The crank of a shadow theatre is a 6 mm plywood disc that turns on a brass bush, 22 mm outside and 10 mm long. The disc alone is too thin to hold the bush, so design a block to go behind it.

From the shaft axis, angles anticlockwise from the right, seen from the front:
- The block's back carries a 42 mm clutch lining round the bush, in a plane 6 mm behind the disc.
- An M6 countersunk screw comes from behind, 50 mm out at 139°, and clamps the disc.
- Another block begins 48 mm out towards 225°.
- A switch roller waits at 114 mm radius.
- A fixed plate stands 7 mm behind the lining's plane.

The clutch passes up to 0.55 N m and presses with 37 N. Indoors; two a year.

Both bush and lining want a flat, square seat, and the disc wants backing at the screw. One piece of 6 mm plywood glued to the disc gives 12 mm of wood in all, enough to house the 10 mm bush.

The block is an 86 × 96 mm rectangle turned by 45°. It reaches 25 mm from the axis towards the other block, which covers the lining's 21 mm radius and leaves a 23 mm gap. Towards 135° it reaches 71 mm, so the screw has about 21 mm of wood beyond its centre. The farthest corner is under 94 mm from the axis, 20 mm inside the roller.

The bore is 22.1 mm, 0.1 mm over the bush for glue. The M6 head is sunk in the back, so nothing stands out towards the fixed plate. The block is routed from that side, which cuts countersink, bore and outline in one set-up.

The model, in OpenSCAD:

```openscad
// Hub block.

$fn = 96;

THIN = 6;
WIRE_CRANK_R = 50;  // the M6 screw, from the shaft axis
WIRE_CRANK_ANGLE = 139;
BUSH_D = 22;
BUSH_GLUE = 0.1;
BLOCK_ANGLE = 45;  // the two blocks on the rear disc lie along this line
HUB_BLOCK = [-25, 61, -25, 71];
CLEAR = 6.6;
SINK = 13.4;  // ISO 10642 head
eps = 0.01;

function polar(radius, angle) = radius * [cos(angle), sin(angle)];

module slanted_block(x0, x1, y0, y1) {
    rotate(BLOCK_ANGLE)
        offset(r = 1.5) offset(delta = -1.5)
            translate([x0, y0])
                square([x1 - x0, y1 - y0]);
}

// Hole for a countersunk screw whose head lies in the face at z = 0.
module sunk_hole(point) {
    translate(point)
        rotate_extrude()
            polygon([
                [0, -eps],
                [SINK / 2 + eps, -eps],
                [CLEAR / 2, (SINK - CLEAR) / 2],
                [CLEAR / 2, THIN + eps],
                [0, THIN + eps]
            ]);
}

module through_hole(d) {
    translate([0, 0, -eps])
        cylinder(d = d, h = THIN + 2 * eps);
}

difference() {
    linear_extrude(THIN)
        slanted_block(HUB_BLOCK[0], HUB_BLOCK[1], HUB_BLOCK[2], HUB_BLOCK[3]);
    through_hole(BUSH_D + BUSH_GLUE);
    sunk_hole(polar(WIRE_CRANK_R, WIRE_CRANK_ANGLE));
}
```
